Four million of these a year, eight to a plug. Each one carries current from a sprung jack wire into a circuit board.

Take the board's underside as datum, midway between two plated holes of 0.45 mm, 1.2 mm apart along the plug. The board is 1.0 mm thick. The jack wire wipes along an edge that must lie 1.07 mm below the datum. The blade stands in a slot 0.56 mm wide, and the plug's front face is 2.3 mm ahead of the midpoint.

It goes in last, from below, when the board is already inside its plastic body, so no heat may be used. Rate it for 1.5 A and 750 matings.

With no heat allowed, the blade has to grip its holes by itself. It is blanked from 0.35 mm phosphor bronze, which leaves about 0.1 mm each side in the slot, then plated with nickel and gold for the matings.

Two tails, 0.38 mm wide, have a diagonal of 0.52 mm, so their corners bite the 0.45 mm plated holes. They stand 1.3 mm apart, 0.1 more than the holes, and press against the barrels. Notches 0.45 mm deep beside them let them flex, and tapered tips find the holes.

The notches leave a body of 0.62 x 0.35 = 0.22 mm², or about 7 A/mm² at 1.5 A over a very short length. The body is 3.7 mm long. Its ends seat on the board and set the height of the wiping edge, whose corners are rounded to 0.6 mm. The outline is symmetric, so it fits either way round.

The part in CadQuery (millimetres):

```python
"""Contact blade. y = 0 is the edge that seats on the board."""

import cadquery as cq

GAP = 0.1
NOSE_H = 6.6
SLOT_DEPTH = 1.65
BLADE_Z = NOSE_H - 6.02
BOARD_Z, BOARD_T = SLOT_DEPTH, 1.0
BLADE_L = 3.7
BLADE_T = 0.35
TAIL_W = 0.38
TAIL_L = 1.5
TIP_W = 0.16
TAIL_PITCH = 1.2
SPLAY, NOTCH = 0.05, (0.36, 0.45)  # each stands outside its hole's centre and is freed by notches, so that it springs against the barrel

middle = TAIL_PITCH / 2 + SPLAY
blade = (
    cq.Workplane("XY")
    .box(BLADE_L, BOARD_Z - BLADE_Z, BLADE_T)
    .translate((0, -(BOARD_Z - BLADE_Z) / 2, 0))
    .edges("|Z and <Y")
    .fillet(0.6)
)
notch = cq.Workplane("XY").box(2 * (middle + NOTCH[0]) + TAIL_W, 2 * NOTCH[1], 2 * BLADE_T)
tail = (
    cq.Workplane("XY")
    .polyline([
        (-TAIL_W / 2, -NOTCH[1]),
        (TAIL_W / 2, -NOTCH[1]),
        (TAIL_W / 2, BOARD_T),
        (TIP_W / 2, TAIL_L),
        (-TIP_W / 2, TAIL_L),
        (-TAIL_W / 2, BOARD_T),
    ])
    .close()
    .extrude(BLADE_T / 2, both=True)
)
blade = (
    blade.cut(notch)
    .union(tail.translate((middle, 0, 0)))
    .union(tail.translate((-middle, 0, 0)))
)
blade = (
    blade.edges("|Z")
    .filter(lambda e: -NOTCH[1] - 0.01 < e.Center().y < GAP)
    .fillet(0.17)
)

result = blade
```
